- Seats an ultrasonic range sensor in a robot's sloping skirt so that it looks out level.
- Datum: the robot's vertical axis, the floor, and the pod's own forward direction.
- Skirt: 3 mm thick, outer radius 216 at z = 315 and 198 at z = 345, so it leans back about 31°. Its hole is at least 59.6 × 40.6 with round corners of 18.3, centred at z = 317.
- Sensor: two transducers 15 across, 22 apart, centred at z = 319; flange 56 wide with screw holes 48 apart at z = 317. It is fitted from inside the skirt.
- The transducers' tips stand 11 ahead of the flange's seat. Keep 20° free round their beams.
- The hole's raw edge must be covered.
- Painted with the body, indoors. 600 a year.

The skirt leans 31°, and a sensor set square to it would look at the ceiling. The pod cuts an upright face into the slope, 194 mm from the robot's axis. It is a cup with 2 mm walls whose rim follows the bell, a shape that suits printing in PA12.

The body is 59 × 40, at least 0.3 mm clear of the hole all round. A flange a little over 1 mm thick lies on the skin outside, 4.5 mm wide. It hides the routed edge and gives the glue its area.

The transducers pass through 15.6 holes. Two bosses behind the face put the sensor's seat 10 mm back, so the tips stand 1 mm proud of the face. The tightest place for the beam is the lower wall: 12.5 mm beside it and 30 mm forward, which leaves 22°.

The bosses have 2.3 pilots for tapping screws, and these run through to the front. Two more holes of that size lie above and below the transducers.

The part in build123d (millimetres):

```python
"""Sonar pod."""

import functools
from build123d import *

BOND = 0.15  # glue line
BELL = [(255.5, 70), (255, 100), (254, 160), (250, 210), (243, 245), (232, 280), (216, 315), (198, 345), (183, 371), (167, 397)]  # radius, height
POD_W = 59
POD_H = 40
POD_R = 18
POD_RIM = 4.5
POD_Z = 317
POD_FACE = 194
POD_HOLE, POD_HOLES = 2.3, [(0, -11), (0, 15)]  # small holes below and above the transducers


def pair(x, y):
    return [(-x, y), (x, y)]


SONAR_X, SONAR_Z, SONAR_D = 11, 2, 15
SONAR_SCREWS, SONAR_BOSS = pair(24, 0), 8
FRONT = Plane.XZ


@functools.cache
def bell(wall=0.0):
    """The skirt's body, wall inside its skin."""
    line = Edge.make_spline(BELL)
    points = [line @ (k / 24) + Vector(-(line % (k / 24)).Y, (line % (k / 24)).X) * wall for k in range(25)]
    with BuildPart() as body:
        with BuildSketch(Plane.XZ):
            with BuildLine():
                Spline(points)
                Polyline(points[-1], (0, points[-1].Y), (0, points[0].Y), points[0])
            make_face()
        revolve(axis=Axis.Z)
    return body.part.solid().rotate(Axis.Z, 20)


def prism(face, plane, start, end, taper=0):
    """A sketch drawn on XY, set on plane and drawn out from start to end."""
    face = (plane.offset(start) * face).faces()[0]
    if not taper:
        return Solid.extrude(face, plane.z_dir * (end - start))
    return Solid.extrude_taper(face if face.normal_at().dot(plane.z_dir) * (end - start) > 0 else -face, plane.z_dir * (end - start), taper)


def oblong(width, height, radius, at=(0, 0)):
    with BuildSketch() as shape:
        with Locations(at):
            SlotOverall(width, height) if radius >= height / 2 else RectangleRounded(width, height, radius)
    return shape.sketch.face()


def holes(d, places, plane=Plane.XY, start=-20, end=20):
    return [Solid.make_cylinder(d / 2, end - start, Plane(plane.from_local_coords((x, y, start)), z_dir=plane.z_dir)) for x, y in places]


def moved(places, x, y):
    return [(u + x, v + y) for u, v in places]


def pod_outline(grow=0.0):
    return oblong(POD_W + 2 * grow, POD_H + 2 * grow, POD_R + grow, (0, POD_Z))


def patch(edge, outer, inner):
    """What lies within edge, between two skins."""
    with BuildPart() as piece:
        add(edge)
        add(outer, mode=Mode.INTERSECT)
        add(inner, mode=Mode.SUBTRACT)
    return piece.part


with BuildPart() as pod:
    add(prism(pod_outline(), FRONT, POD_FACE - 2, 300))
    add(bell(-0.6), mode=Mode.INTERSECT)
    add(patch(prism(pod_outline(POD_RIM), FRONT, 170, 300), bell(-1.3), bell(-BOND)))
    add(prism(pod_outline(-2), FRONT, POD_FACE, 300), mode=Mode.SUBTRACT)
    add(holes(SONAR_D + 0.6, pair(SONAR_X, POD_Z + SONAR_Z), FRONT, 180, 200), mode=Mode.SUBTRACT)
    add(holes(6.5, moved(SONAR_SCREWS, 0, POD_Z), FRONT, POD_FACE - 2 - SONAR_BOSS, POD_FACE - 1))
    add(holes(POD_HOLE, moved(SONAR_SCREWS + POD_HOLES, 0, POD_Z), FRONT, 170, POD_FACE + 0.01), mode=Mode.SUBTRACT)

result = pod.part
```
